The last link of a robot arm that lifts 70 kg turns on a small actuator and offers the tool face. Datum: the actuator's middle, x along its shaft, z toward the tool.

- Drum: 82 mm across to x = 12, 80 mm to x = 27.
- Hub: 58 mm flange with its seat at x = 44.5, 33.9 mm boss to x = 48.5, then a 28 mm end cap to x = 51.5.
- In the seat, on a 48 mm circle: eight M4 threads every 45° from y, and two 4 mm dowels, 5 mm proud, at 22.5° and 202.5° from y toward z.
- Tool face: ISO 9409-1-50-4-M6, square to z, centred on x = −5, as near the shaft as possible.
- Weights pass at x = 56 and x = −66.
- Their bar lies along x, 17 mm over the tool face, with a 34 mm shoulder from x = 52 to 56.
- Valve block on the drum: at the pitch stop its foot comes to y = −27, z = 43, from x = −11 to 11.
- Load in a hard stop: 1.8 kN in any direction on the tool, and 127 Nm about the shaft.

Twelve a year.

The load sits over the drum while the hub is at one end, so the part is an angle: a disc on the hub and a tool plate reaching back over the drum. I mill it from one 7075 billet.

The disc has a 38 mm radius and runs from x = 29 to 55, 1 mm short of the weights. Its M4 heads are sunk. Level with the tool face, the part's upper face would touch the bar's shoulder from x = 52 to 55, since 17 − 34 / 2 = 0. I therefore mill it 1 mm lower from x = 50 to 55, which leaves a 1 mm gap.

The tool plate starts 43 mm from the shaft, 2 mm clear of the drum, and is 10 mm thick, which puts the face at 53 mm. The load acts at the bar, 34 mm out from the plate's root and 22 mm above its middle, so in the worst direction its lever is √(34² + 22²) = 40.5 mm: 1,800 × 40.5 / (50 × 10² / 6) = 87 MPa. The 127 Nm about the shaft twists the plate as well: 127,000 / (0.29 × 50 × 10²) = 88 MPa of shear. Both at once come to √(87² + 3 × 88²) = 175 MPa, far below 7075's yield of about 500 MPa.

The standard's 63 mm face is trimmed to 50 mm wide, which leaves 2 mm to the valve block at the stop. It keeps the 31.5 mm register, four M6 threads and the 6 mm dowel hole. Where the disc's rim runs into the plate's sides, the outline has an 11 mm radius for the cutter.

The part in CadQuery (millimetres):

```python
"""Tool flange."""

import math
import cadquery as cq

CLEARANCE = {4: 4.5}
COUNTERBORE = {4: 8.0}
DRILL_POINT = 140  # included angle
LINK_GAP = 2  # between an actuator's front plate and the link that it turns
DOWEL_ANGLE = 22.5
HUB_SCREWS = 8

# the wrist's actuator
FACE = 27  # half the length over the plates
SHAFT = 20
LINK_CIRCLE = 48
LINK_FACE = 55  # where the link on the shaft ends
HUB_FLANGE, HUB_SEAT, HUB_BOSS, HUB_TOP = 58, 44.5, 34, 48.5  # flange diameter, its top, boss diameter, its top
CAP_THICKNESS = 3
LINK_SCREW, LINK_GRIP = 4, 6
DOWEL_D, DOWEL_STAND = 4, 5  # diameter, how far it stands in the link
DOWEL_CIRCLE = 48
HUB_START = FACE + LINK_GAP
RECESS = HUB_TOP + CAP_THICKNESS + 1  # floor of the room that a link leaves for the end cap

CUTTER_BLEND = 11  # inside corners of the outlines
WRIST_SHIFT = 18  # of the pitch actuator along its axis
FLANGE_D, FLANGE_WIDTH, FLANGE_REGISTER, FLANGE_CIRCLE = 63, 50, (31.5, 6), 50
FLANGE_SCREW, FLANGE_DOWEL = 6, 6
FLANGE_DISC, FLANGE_UNDER, FLANGE_REACH = 38, 43, 53
FLANGE_STEP = (5, 1)  # length and depth, under the shoulder of the dumbbell's bar
DUMBBELL_SHIFT = 13
FLANGE_AT = (DUMBBELL_SHIFT - WRIST_SHIFT, 0, FLANGE_REACH)  # the middle of its face, from the wrist pitch actuator


def hub_room():
    """What a link leaves free for hub and end cap."""
    return (
        cq.Workplane("XY")
        .polyline([
            (HUB_START, 0),
            (HUB_START, HUB_FLANGE / 2 + 1),
            (HUB_START + 0.5, HUB_FLANGE / 2 + 0.5),
            (HUB_SEAT, HUB_FLANGE / 2 + 0.5),
            (HUB_SEAT, HUB_BOSS / 2 + 0.6),
            (HUB_SEAT + 0.6, HUB_BOSS / 2),
            (RECESS, HUB_BOSS / 2),
            (RECESS, SHAFT / 2),
            (LINK_FACE + 1, SHAFT / 2),
            (LINK_FACE + 1, 0),
        ])
        .close()
        .revolve(360, (0, 0), (1, 0))
    )


def dowel_hole():
    """Reamed from the hub's seat into the link, on the x axis."""
    drill = round(DOWEL_D - 0.2, 1)
    reamed = HUB_SEAT + DOWEL_STAND + 1
    point = drill / 2 / math.tan(math.radians(DRILL_POINT / 2))
    return (
        cq.Workplane("XY")
        .polyline([
            (HUB_SEAT, 0),
            (HUB_SEAT, DOWEL_D / 2),
            (reamed, DOWEL_D / 2),
            (reamed, drill / 2),
            (reamed + 1, drill / 2),
            (reamed + 1 + point, 0),
        ])
        .close()
        .revolve(360, (0, 0), (1, 0))
    )


def make_tool_flange():
    """The last link: a disc on the wrist's hub, and the face for tools, ISO 9409-1-50-4-M6."""
    thickness = FLANGE_REACH - FLANGE_UNDER
    width = LINK_FACE - HUB_START

    disc = (
        cq.Workplane("YZ", origin=(HUB_START, 0, 0))
        .circle(FLANGE_DISC)
        .extrude(width)
        .union(
            cq.Workplane("YZ", origin=(HUB_START, 0, 0))
            .center(0, FLANGE_REACH / 2)
            .rect(FLANGE_WIDTH, FLANGE_REACH)
            .extrude(width)
        )
        .edges("|X")
        .filter(lambda e: 1 < e.Center().z < FLANGE_REACH - 1)
        .fillet(CUTTER_BLEND)
    )

    reach = LINK_FACE - FLANGE_AT[0]
    half = FLANGE_WIDTH / 2
    chord = math.sqrt((FLANGE_D / 2) ** 2 - half**2)
    plate = (
        cq.Workplane("XY", origin=FLANGE_AT)
        .moveTo(reach, -half)
        .lineTo(reach, half)
        .lineTo(-chord, half)
        .threePointArc((-FLANGE_D / 2, 0), (-chord, -half))
        .close()
        .extrude(-thickness)
    )

    # the bar's shoulder passes over this step
    length, drop = FLANGE_STEP
    step = cq.Workplane("XY", origin=(LINK_FACE, 0, FLANGE_REACH)).box(2 * length, FLANGE_D, 2 * drop)

    flange = disc.union(plate).cut(step).cut(hub_room())

    wall = LINK_FACE - HUB_SEAT
    flange = (
        flange.copyWorkplane(cq.Workplane("YZ", origin=(LINK_FACE, 0, 0)))
        .polarArray(LINK_CIRCLE / 2, 0, 360, HUB_SCREWS)
        .cboreHole(CLEARANCE[LINK_SCREW], COUNTERBORE[LINK_SCREW], wall - LINK_GRIP, wall + 1)
    )

    for turn in (0, 180):
        angle = math.radians(DOWEL_ANGLE + turn)
        flange = flange.cut(
            dowel_hole().translate((0, DOWEL_CIRCLE / 2 * math.cos(angle), DOWEL_CIRCLE / 2 * math.sin(angle)))
        )

    radius, depth = FLANGE_REGISTER[0] / 2, FLANGE_REGISTER[1]
    register = (
        cq.Workplane("XZ", origin=FLANGE_AT)
        .polyline([(0, 0), (radius + 0.5, 0), (radius, -0.5), (radius, -depth), (0, -depth)])
        .close()
        .revolve(360, (0, 0), (0, 1))
    )

    return (
        flange.cut(register)
        .copyWorkplane(cq.Workplane("XY", origin=FLANGE_AT))
        .polarArray(FLANGE_CIRCLE / 2, 45, 360, 4)
        .hole(FLANGE_SCREW, thickness + 2)
        .copyWorkplane(cq.Workplane("XY", origin=FLANGE_AT))
        .pushPoints([(FLANGE_CIRCLE / 2, 0)])
        .hole(FLANGE_DOWEL, thickness + 1)
    )


result = make_tool_flange()
```
